A robot vacuum backs into a recess in its dock. This part is the recess's rear wall, and keeps fingers from the mains supply behind it. Datum: z from the floor, y from the middle, x rearward from the front of the shell's jambs. Millimetres.

- Jambs: beyond y ±98. The opening ends at y ±106 and starts at z 14.8.
- Ceiling: z 118 to 121, rear edge at x -3.8. The wall goes in from above.
- Dust port block at the foot: 70 wide, up to z 18.7.
- Shell bosses for 2.9 screws: x 9, y ±78, top at z 22.
- Two infrared panes, 40 × 97.2 × 1.3, centred at y ±40, z 69.9, visible from the front.
- Beacon board: 1.6 thick, rear face at x 9, holes at y ±10, z 70.
- A motor casing starts at z 128.

An overshooting robot pushes with 10 N. Quantity 60,000 a year.

Mains parts lie behind it, so I mould it in flame-retardant ABS V0.

The plate is 3.4 mm thick and 211 wide. It slides down behind the ceiling's edge and in front of the jambs, with 0.2 mm of play at each. The jambs take the robot's push and the ceiling's edge keeps the top from tipping forward, so two screws at its foot are enough. They go through lugs 2.2 mm thick.

Each pane lies in a seat 1.9 mm deep, so it stands 0.6 mm back from the face and isn't scratched. A 3 mm ledge carries it all round, and the window behind is open for the beacons.

The windows weaken the plate, so a flange 2.5 mm thick runs along its top, 14 mm deep in the middle. Two bosses on the back carry the board. A notch at the foot clears the port's block by 0.3 mm. The mould opens front to back, with pins for the lugs' holes.

CAD program (build123d, mm):

```python
"""Recess wall. It lies against the shell's jambs on both sides and behind the ceiling's edge; a flange carries its top from jamb to jamb.
Here x counts from the dock's axis, so the front of the jambs, the brief's x 0, lies at x -21; y and z are the brief's."""

import math
from build123d import *

DRAFT = 0.6
SLOPE = math.tan(math.radians(DRAFT))
SIDES = (1, -1)
ADD, CUT, KEEP = Mode.ADD, Mode.SUBTRACT, Mode.INTERSECT
BOSS = 6.2
PILOT = 2.3
CLEAR = 3.2
SMALL_BOSS = 4.8
SMALL_PILOT = 1.75
BOARD_T = 1.6
RECESS_X, RECESS_Z, PANEL_X, PANE_Y = -21, (14.8, 118), -24.6, (20, 60)
PANEL_BACK = RECESS_X - 0.2
PANEL_TOP = 124
JAMB_Y = 98
MOUTH_Z = 17.2
PANEL_LUG = (-12, 78)
DOCK_BOARD_X = -12
DOCK_BOARD_Z = 70
DOCK_BOARD_SCREW = 10


def both(*spots):
    """Each spot on the right and on the left."""
    return [(x, side * y) for x, y in spots for side in SIDES]


def mirrored(half):
    """A whole outline from its half on the +y side."""
    return [*half, *((x, -y, *r) for x, y, *r in reversed(half))]


def outline(points):
    """A sketch through corners (u, v) or (u, v, radius)."""
    with BuildSketch() as sketch:
        Polygon(*(p[:2] for p in points), align=None)
        for u, v, radius in (p for p in points if len(p) > 2 and p[2] > 0):
            fillet(sketch.vertices().sort_by_distance((u, v, 0))[0], radius)
    return sketch.face()


def rect(u0, u1, v0, v1, radius=0):
    return outline([(u0, v0, radius), (u1, v0, radius), (u1, v1, radius), (u0, v1, radius)])


def disc(diameter, at=(0, 0)):
    with BuildSketch() as sketch, Locations(at):
        Circle(diameter / 2)
    return sketch.face()


def discs(diameter, spots):
    return [disc(diameter, at) for at in spots]


def prisms(sketches, start, end, along="z", draft=DRAFT):
    """Sketches drawn from level start to level end, narrowing by the draft. Along x they lie in (y, z), along y in (x, z)."""
    plane, way = {"x": (Plane.YZ, 1), "y": (Plane.XZ, -1), "z": (Plane.XY, 1)}[along]
    plane, amount, solids = plane.offset(way * start), way * (end - start), []
    for face in (f for s in (sketches if isinstance(sketches, list) else [sketches]) for f in s.faces()):
        solid = Solid.extrude(plane * face, plane.z_dir * amount)
        if draft:
            walls = [f for f in solid.faces() if abs(f.normal_at().dot(plane.z_dir)) < 0.5]
            solid = solid.draft(walls, plane, math.copysign(1, amount) * draft)
        solids.append(solid)
    return solids


def pad(sketches, start, end, along="z", draft=DRAFT, mode=ADD):
    add(prisms(sketches, start, end, along, draft), mode=mode)


def pocket(sketches, mouth, floor, along="z", draft=DRAFT):
    pad(sketches, mouth, floor, along, draft, CUT)


def pierce(sketches, start, end, along="z"):
    pad(sketches, start, end, along, 0, CUT)


def pilots(spots, mouth, floor, small=False, along="z"):
    pocket(discs(SMALL_PILOT if small else PILOT, spots), mouth, floor, along, 0.55)


def bosses(spots, root, top, small=False, along="z", floor=None):
    """Screw bosses, with their pilot holes cored down to the wall."""
    pad(discs((SMALL_BOSS if small else BOSS) + 2 * SLOPE * abs(top - root), spots), root, top, along)
    pilots(spots, top, root + math.copysign(0.5, top - root) if floor is None else floor, small, along)


def band(outer, *inner):
    return outer.cut(*inner).face()


def square(at, length, width, angle=0):
    return Location((*at, 0), (0, 0, angle)) * rect(-length / 2, length / 2, -width / 2, width / 2)


PANEL_LUG_Z = 22


def pane_outline(grow=0.0):
    return square((0, 0), PANE_Y[1] - PANE_Y[0] + 2 * grow, RECESS_Z[1] - RECESS_Z[0] - 6 + 2 * grow)


PANE_PLACES = [(s * sum(PANE_Y) / 2, sum(RECESS_Z) / 2 + 3.5) for s in SIDES]


def lug_holes():
    return prisms(discs(CLEAR, both(PANEL_LUG)), PANEL_LUG_Z + 3, -30, draft=0)


back = PANEL_BACK
face = band(rect(-105.6, 105.6, RECESS_Z[0] + 0.1, PANEL_TOP, 4), rect(-35.3, 35.3, 0, MOUTH_Z + 1.8))
flange = outline(mirrored([(back - 1, JAMB_Y + 3), (back + 4, JAMB_Y - 1), (back + 5, PANEL_LUG[1] - 6), (back + 14, PANEL_LUG[1] - 22)]))
with BuildPart() as part:
    pad(face, back, PANEL_X, "x")
    pad(outline(mirrored([(back + 1, 105.7), (PANEL_X - 0.1, 105.7, 3)])), 0, 130, draft=0, mode=KEEP)
    pierce([Pos(*p) * pane_outline(0.15) for p in PANE_PLACES], PANEL_X, PANEL_X + 1.9, "x")
    pierce([Pos(*p) * pane_outline(-3) for p in PANE_PLACES], PANEL_X, back, "x")
    add(prisms(rect(-110, 110, PANEL_TOP - 4.5, PANEL_TOP - 2), back, back + 20, "x")[0] & prisms(flange, 0, 130, draft=0)[0])
    bosses([(s * DOCK_BOARD_SCREW, DOCK_BOARD_Z) for s in SIDES], back, DOCK_BOARD_X - BOARD_T, along="x", floor=back)
    pad([rect(y - 5, y + 5, PANEL_LUG_Z - 0.1, PANEL_LUG_Z + 2.1) for _, y in both(PANEL_LUG)], back, PANEL_LUG[0] + 4.5, "x")  # lugs
    add(lug_holes(), mode=CUT)

result = part.part
```
